This is the moving link between two linear guides that carry one side of a fume hood. Above, it is fixed to the member of a 750 mm telescopic slide, which has five M6 threads 160 mm apart. Below, it holds a runner 200 mm long with four M6 threads 50 mm apart, centred under the slide's middle thread. The two thread lines are 148 mm apart, and both guides lie against the same upright plane; screws can be driven only from the hood's side. The hood's roof lies 20 mm under the lower line, and a beam 124 mm over the upper one. One side of the hood weighs 200 N, with its centre up to 770 mm ahead of the runner. Yearly need: 160.

The load is mostly a moment: 200 N x 0.77 m = 154 Nm, which enters through the runner's short row of screws and leaves through the slide's long one. With their share of the weight, the end screws of the runner take up to about 970 N each, those of the slide about 230 N.

An upright plate carries this in its own plane. It is 750 mm long, like the slide, and 186 mm high, of 4 mm S235. Flanges of 26 mm along the top and at both ends keep it from buckling and twisting; they point toward the hood, so the guides' side stays flat. The lower edge stays plain and passes 4 mm over the roof.

All nine holes are 7 mm, for M6 with some play to align the guides. Laser cutting and three folds make the part.

The part in CadQuery (millimetres):

```python
"""Hood cheek. The floating stage. Its outer face lies on z = 0, with +y up and the flanges toward the hood's middle."""

import cadquery as cq

HOOD_TOP = 2668
SLIDE_L = 750
SLIDE_Z = 2836
SLIDE_SCREWS = (-320, -160, 0, 160, 320)
STAGE_T = 4
STAGE_LOW = HOOD_TOP + 4
STAGE_H = 186
STAGE_LIP = 26
HOOD_RAIL_Z = HOOD_TOP + 20
RUNNER_SCREWS = (-75, -25, 25, 75)


def folded(on, reach, depth, t, width):
    """A bent strip, extruded both ways. The inside radius is one thickness."""
    return (
        on.moveTo(reach - 4 * t, 0)
        .lineTo(reach - 2 * t, 0)
        .tangentArcPoint((2 * t, 2 * t))
        .lineTo(reach, depth)
        .lineTo(reach - t, depth)
        .lineTo(reach - t, 2 * t)
        .tangentArcPoint((-t, -t))
        .lineTo(reach - 4 * t, t)
        .close()
        .extrude(width / 2, both=True)
    )


middle = STAGE_LOW + STAGE_H / 2

# A sheet on z = 0, with its corners notched to the bends
length = SLIDE_L - 4 * STAGE_T
width = STAGE_H - 2 * STAGE_T
sheet = cq.Workplane("XY", origin=(0, -STAGE_T, 0)).box(length, width, STAGE_T, centered=(True, True, False))

# Flanges folded up on the top and both ends
top = folded(cq.Workplane("YZ"), STAGE_H / 2, STAGE_LIP, STAGE_T, length)
end = folded(cq.Workplane("XZ", origin=(0, -STAGE_T, 0)), SLIDE_L / 2, STAGE_LIP, STAGE_T, width)

screws = (
    cq.Workplane("XY")
    .pushPoints([(x, SLIDE_Z - middle) for x in SLIDE_SCREWS] + [(x, HOOD_RAIL_Z - middle) for x in RUNNER_SCREWS])
    .circle(7 / 2)
    .extrude(STAGE_T)
)

cheek = sheet.union(top).union(end).union(end.mirror("YZ")).cut(screws)

result = cheek
```
